Where a spraying drone's arm folds, its harness passes through a hole in an aluminium hinge part. The harness is two 12-gauge silicone wires and a signal pair in a braid. It bends down by 90° each time the arm is packed, and the hole's edges would chafe it. We want something that protects it there and stays put without screws.

The hole is 20 mm across and 14 mm long. On the inner side it opens into a slot 22 mm wide between the hinge ears. On the outer side the arm's tube butts against the same face. Its bore is 30.4 mm, and its axis lies 3.5 mm above the hole's. A foam plug in the tube starts 11 mm beyond the face.

The part goes in from the outer side, before the tube is fitted. Vibration is constant. 360 a year.

Chafing calls for a smooth, slippery lining over both edges of the hole, so this is a thin sleeve turned from acetal, which also springs enough to snap in.

The body is 19.9 mm outside with an 18 mm bore, which leaves the harness room to move as the arm folds. At the outer end a flange of 23 mm, 1.2 mm thick, stops it. Because the tube's axis is offset, the flange reaches 15 mm from that axis, just inside the tube's 15.2 mm radius.

At the inner end a barb of 20.6 mm snaps out behind the hole. Going in, it is squeezed by 0.6 mm, or 3% of its diameter. The tapered nose starts it in the hole and still clears the 22 mm slot. The body is 14.2 mm long, so the barb opens with 0.2 mm to spare.

The bore is rounded to a smooth 0.5 mm radius at each mouth. The harness bends over the inner one whenever the arm is packed, and with a square corner there the liner could itself chafe the braid. The wall at the nose's tip is 0.75 mm thick, so the rounding leaves 0.25 mm of flat face outside it.

The part in CadQuery (millimetres):

```python
"""Cable liner. Snaps into the socket's cable way and keeps the harness off its edges."""

import cadquery as cq

LEAD_IN = 0.5
SOCKET_THROAT = 20
SOCKET_SEAT = 34
LINER_D, LINER_BORE, LINER_BARB, LINER_FLANGE = 19.9, 18, (20.6, 2), (23, 1.2)
LINER_L = SOCKET_SEAT - SOCKET_THROAT + 0.2
LINER_MOUTH_R = 0.5


def turned(profile):
    """A body of revolution about z from (radius, z) corners."""
    return cq.Workplane("XZ").polyline(profile).close().revolve(360, (0, 0, 0), (0, 1, 0))


r, bore, (barb, nose), (flange, t) = LINER_D / 2, LINER_BORE / 2, LINER_BARB, LINER_FLANGE

liner = turned([(bore, t), (flange / 2, t), (flange / 2, 0), (r, 0), (r, -LINER_L), (barb / 2, -LINER_L), (barb / 2, -LINER_L - LEAD_IN),
               (r - 0.2, -LINER_L - nose), (bore, -LINER_L - nose)])

# both mouths of the bore are rounded, as the harness bends over the inner one
result = liner.edges("%CIRCLE").edges(cq.selectors.RadiusNthSelector(0)).fillet(LINER_MOUTH_R)
```
